A model race car's front axle steers about an upright pivot, whose upper bearing (flanged, 4 x 8 x 3 mm, put in from below) needs a carrier plate; a landing pushes this bearing sideways with about 100 N. From the pivot's axis, x to the rear, the plate rests on four pillars with Ø4 x 1.5 spigots and M3 studs at x 38.5 and 48, 14.5 to each side, and must pass a Ø4.8 shaft at x 25 and a Ø22 motor at x 43, take an M3 screw at x 58.5, and hold an angle sensor on top by two M2 screws at x -8 and 8. At the end of its travel the steered axle brings a corner to x 30.5, 11.6 mm from the centre line on either side; one plate a year.

The bearing hangs well ahead of its supports, so the plate works as a flat arm loaded edgewise. In 2.5 mm aluminium, 100 N on a 25 mm lever gives only about 14 MPa at the shaft hole. The thickness also holds the M2 threads for the sensor.

The steered corner sets the outline. The neck is 21 mm wide as far as x 28, and only then widens to 40 mm round the pillars.

Milling suits the fits. The Ø7.99 bearing seat and four Ø4 spigot holes are cut in one piece, so the pillars place the bearing.

A Ø23 opening passes the motor with 0.5 mm all round and leaves at least 1.6 mm to the pillar holes. The shaft's hole is Ø6 and touches nothing.

CAD program (build123d, mm):

```python
"""Neck plate."""

from build123d import *

SIDES = (-1, 1)  # left, right
LEAD_IN = 0.3
CLEAR = {1.6: 1.8, 2: 2.2, 2.5: 2.9, 3: 3.2}  # clearance holes
LARGE_BEARING = (4, 8, 3)  # MF84ZZ
LARGE_SEAT = LARGE_BEARING[1] - 0.01
NECK_T = 2.5
SECTOR_MODULE = 0.5
SECTOR_TEETH = 88
SHAFT_TEETH = 12
STEER_MODULE, STEER_TEETH, STEER_PINION_TEETH = 0.4, 80, 10
SHAFT_X = SECTOR_MODULE * (SECTOR_TEETH + SHAFT_TEETH) / 2
SERVO_X = SHAFT_X + STEER_MODULE * (STEER_TEETH + STEER_PINION_TEETH) / 2
SERVO_D = 22
SHANK_D = 4.8
POT_EAR_R = 8
POSTS_X = (38.5, 48)
POSTS = [(x, s * 14.5) for x in POSTS_X for s in SIDES]
PILLAR_SPIGOT = (4, 1.5)
TAIL_POST = (58.5, 0)
NECK_HALF = 20
NECK_NOSE_R = 10.5
NECK_OUTLINE = [(0, NECK_NOSE_R, 0), (29.5, NECK_NOSE_R, 4), (40, NECK_HALF, 4), (63, NECK_HALF, 3)]


def outline(half):
    """A plate's outline, symmetric about x, from its corners on the +y side: x, y, corner radius."""
    corners = [(x, -y, r) for x, y, r in half] + list(reversed(half))
    with BuildSketch() as sketch:
        Polygon(*[c[:2] for c in corners], align=None)
        for x, y, r in corners:
            if r:
                fillet(sketch.vertices().sort_by_distance((x, y, 0))[0], r)
    return sketch.sketch


def under(points, z=0):
    return [Location((x, y, z), (180, 0, 0)) for x, y in points]


POT_SCREWS = [(s * POT_EAR_R, 0) for s in SIDES]
SHAFT_PASS_D, SERVO_PASS_D = SHANK_D + 1.2, SERVO_D + 1

with BuildPart() as part:
    with BuildSketch():
        add(outline(NECK_OUTLINE))
        Circle(NECK_NOSE_R)
        with Locations((SERVO_X, 0)):
            Circle(SERVO_PASS_D / 2, mode=Mode.SUBTRACT)
    extrude(amount=NECK_T)
    with Locations(*under([(0, 0)])):  # MF84ZZ seat
        CounterSinkHole(LARGE_SEAT / 2, LARGE_SEAT / 2 + LEAD_IN, NECK_T, 90)
    with Locations((SHAFT_X, 0)):
        Hole(SHAFT_PASS_D / 2)
    with Locations(*POSTS):
        Hole(PILLAR_SPIGOT[0] / 2)
    with Locations(TAIL_POST):
        Hole(CLEAR[3] / 2)
    with Locations(*POT_SCREWS):
        Hole(2 / 2)  # M2

result = part.part
```
